- Carries one rotor arm's load from the arm's socket into the inner frame of a survey drone.
- Distances count from the drone's centre, along the arm.
- Inner end: held between the two cheeks of a sheet-metal rib, 44.1 mm apart, which end at 190; it may start anywhere from 132 to 140, clear of the frame's upper ring, which reaches out to 131 at 13.5 to 16.5 mm above the spar's axis.
- Outer end: a socket plug 41.7 mm across sits inside it from 286 to 318, with four M3 screws at 304, at 45° to the upright. Around it is a plastic stub, bored to 44.2 mm over its last 40 mm and ending at 318.
- Load: 77 N upward at 800.
- Two 3.5 mm power leads and a signal pair run through it. Antenna leads leave upward at 273, through an opening of 10 mm.
- 1200 a year; dry inside, damp at the outer end.

Plug and stub bore leave a ring from 41.7 to 44.2 mm, so the spar is a tube of 44 x 1 mm, with 0.15 mm for glue round the plug and 0.1 mm outside. It is sawn from 6061-T6 tube, which can be welded to the rib, and drilled in a jig.

It runs from 132 to 317.7, so 58 mm lie between the cheeks for the weld, and the end stays 0.3 mm short of the stub's face.

At the weld's outer end the moment is 77 x 0.61 = 47 Nm. With a section modulus of 1420 mm³ that is 33 MPa, low enough for metal softened by welding.

The 10 mm lead hole sits on top, where thrust presses the tube together. The stress there is 77 x 527 / 1420 = 29 MPa, and roughly three times that at the hole's edge. The hole is 83 mm from the weld, so the metal keeps its full temper. Four 3.4 mm holes take the screws.

CAD program (CadQuery, mm):

```python
"""Spar. A tube from the rib out to the stub's end, with a hole on top for an antenna's leads."""

import cadquery as cq

M3_CLEAR = 3.4
STUB_END = 318
PAD_AT = [222, 273, 273, 222, 273, 273]
ANTENNA_ARMS = [1, 5]
SPAR_D, SPAR_WALL, SPAR_IN, SPAR_OUT, SPAR_HOLE = 44, 1, 132, STUB_END - 0.3, 10
STUB_SCREW_AT = 304
SCREW_ANGLES = [45, 135, 225, 315]


def radial_hole(d, angle, along, radius):
    """A cutter for a hole through the wall of a tube that lies along x."""
    return (
        cq.Workplane("XY", origin=(along, 0, radius))
        .circle(d / 2)
        .extrude(3 * SPAR_WALL, both=True)
        .rotate((0, 0, 0), (1, 0, 0), angle)
    )


SPAR_HOLES = [*[(M3_CLEAR, angle, STUB_SCREW_AT) for angle in SCREW_ANGLES], (SPAR_HOLE, 0, PAD_AT[ANTENNA_ARMS[0]])]

spar = (
    cq.Workplane("YZ")
    .workplane(offset=SPAR_IN)
    .circle(SPAR_D / 2)
    .circle(SPAR_D / 2 - SPAR_WALL)
    .extrude(SPAR_OUT - SPAR_IN)
)
for d, angle, along in SPAR_HOLES:
    spar = spar.cut(radial_hole(d, angle, along, SPAR_D / 2))

result = spar
```
